Inside a seed meter, a disc with one cell slides from under the hopper into a tunnel. Whatever lies on top of the disc has to be held back at the tunnel's mouth, without cracking seed or stalling the small servo that turns the disc.

The housing offers a groove above the mouth: 22.4 mm long, 1.7 mm wide and 2 mm deep, open at the top until the hopper is screwed down over it. On the hopper's side the seed throat cuts away about 13 mm of the groove's wall, and leaves 6 mm of it at one end and 3 mm at the other. Take the groove's floor as datum. The tunnel below it is 7.6 mm wide, and the disc's top face runs 3.8 mm below the datum. Seeds are round, 3 to 3.5 mm, and the cell is 3.2 mm deep, so a large seed stands 0.3 mm proud. The part must come out without tools once the hopper is off. Dry dust, up to 70 °C. One a robot, 20 a year.

It must give way before a seed breaks, and silicone does so, hot or cold. A plain T, laser-cut from 0.5 mm sheet, is enough, with a strip bonded on to thicken its head.

The head measures 22 x 2 mm and drops into the groove with 0.1 mm of play on each face. Towards the hopper only its ends are held, which is enough, as the seeds push it towards the tunnel. The hopper closes the groove from above, so no screw or glue holds the wiper there, and a worn one lifts straight out.

The flap is 7 mm wide, which leaves 0.3 mm to each wall of the tunnel. It hangs down 3.4 mm and ends 0.4 mm above the disc. A seed in the cell stands up to 0.3 mm proud and passes beneath. One lying on the disc meets the flap and is swept back.

A caught seed bends the flap aside. The tunnel's roof is level with the datum, so a 3.5 mm seed on the disc leaves 3.8 - 3.5 = 0.3 mm above it for the folded flap. A flap as thick as the head, 1.5 mm, would jam between seed and roof, and might stall the servo or crack the seed. So the T is 0.5 mm thick, and such a seed squeezes the flap by 0.5 - 0.3 = 0.2 mm at most. A 22 x 2 mm strip of 1 mm sheet, bonded to the head's tunnel side with silicone adhesive, brings the head to 1.5 mm, so that it fills the groove.

The model, in CadQuery:

```python
"""Wiper. Its head lies in the housing's groove, and its flap closes the tunnel's mouth and sweeps spare seed off the cell."""

import cadquery as cq

SEED_DISC_T = 3.2
METER_H = 9
WIPER_T, WIPER_W, WIPER_HEAD_W, WIPER_HEAD_H, WIPER_GAP = 1.5, 7, 22, 2, 0.4
FLAP_T = 0.5  # thin enough to fold between a caught seed and the tunnel's roof
TUNNEL_H = METER_H - WIPER_HEAD_H


def both_sides(side):
    """A closed outline from its half on +x."""
    return [*side, *((-x, y) for x, y in reversed(side))]


drop = TUNNEL_H - SEED_DISC_T - WIPER_GAP
wiper = (
    cq.Workplane("XY", origin=(0, 0, WIPER_T - FLAP_T))  # the T, on the hopper's side
    .polyline(both_sides([(WIPER_W / 2, -drop), (WIPER_W / 2, 0), (WIPER_HEAD_W / 2, 0), (WIPER_HEAD_W / 2, WIPER_HEAD_H)]))
    .close()
    .extrude(FLAP_T)
)
strip = cq.Workplane("XY").box(WIPER_HEAD_W, WIPER_HEAD_H, WIPER_T - FLAP_T, centered=(True, False, False))  # the strip bonded to the head, on the tunnel's side

result = wiper.union(strip)
```
